Each of two guide rods in an air cylinder is pulled against the steel tool plate by one bolt.

- Rod: 16 mm across, tapped M10, 18 mm of full thread.
- Plate: an 11 mm clearance hole with 4.5 mm of metal between the bolt's head and the rod's end. The head sits in a counterbore 21 mm wide and 5.5 mm deep, and a tool lies flat over it.
- The bolt is tightened from the tool side to 16 N m, which gives about 8 kN of clamp. The plate is mild steel and must not be dented.
- The joint sees repeated stops and must not loosen; thread locker is allowed.
- Indoor factory air, sometimes damp.
- 12,000 a year.

A standard DIN 7984 head for M10 is 6 mm high and would stand out of a 5.5 mm counterbore, so this bolt gets its own head: 5 mm high and 19 mm wide. Inside its rounded edge and over the 11 mm hole, that leaves 165 mm² of bearing, or 8,000 / 165 = 48 MPa on the plate.

At 12,000 a year it is worth heading tools. The bolt is cold headed from 23MnB4 in two blows, thread rolled, hardened to class 8.8 and nickel plated against damp.

The shank is 18 mm long, so 13.5 mm enters the rod and the tip stays clear of the thread's end. With only 4.5 mm of plate clamped, the bolt stretches too little to stay tight through repeated stops by itself, so its thread takes thread locker. A 0.5 mm fillet eases the corner under the head, and the thread stops one pitch short of it. The hexagon socket takes a 6 mm key and is 3.2 mm deep, leaving 1.8 mm of head beneath.

CAD program (CadQuery, mm):

```python
"""Guide bolt."""

import math

import cadquery as cq

M10 = (10, 1.5, 8.5)
GUIDE_BOLT_L, GUIDE_HEAD_D, GUIDE_KEY, GUIDE_SOCKET = 18, 19, 6, 3.2
HEAD_H, HEAD_R, NECK_R = 5, 0.4, 0.5
POINTING = 0.7  # chamfer at a bolt's tip, in pitches


def roll_blank(thread):
    return thread[0] - 0.65 * thread[1]


thread = M10
length = GUIDE_BOLT_L
head = GUIDE_HEAD_D
key = GUIDE_KEY
socket = GUIDE_SOCKET

shank = (
    cq.Workplane("XY", origin=(0, 0, -length))
    .circle(thread[0] / 2)
    .extrude(length - thread[1])
    .faces("<Z")
    .chamfer(POINTING * thread[1])
)
# the thread is rolled to one pitch short of the head
neck = cq.Workplane("XY").circle(roll_blank(thread) / 2).extrude(-thread[1])

bolt = (
    cq.Workplane("XY")
    .circle(head / 2)
    .extrude(HEAD_H)
    .edges("%CIRCLE")
    .fillet(HEAD_R)
    .union(neck)
    .union(shank)
)
bolt = bolt.edges(
    cq.selectors.BoxSelector(
        (-thread[0] / 2, -thread[0] / 2, -0.1),
        (thread[0] / 2, thread[0] / 2, 0.1),
        boundingbox=True,
    )
).fillet(NECK_R)

result = bolt.cut(
    cq.Workplane("XY", origin=(0, 0, HEAD_H))
    .polygon(6, key / math.cos(math.pi / 6))
    .extrude(-socket)
)
```
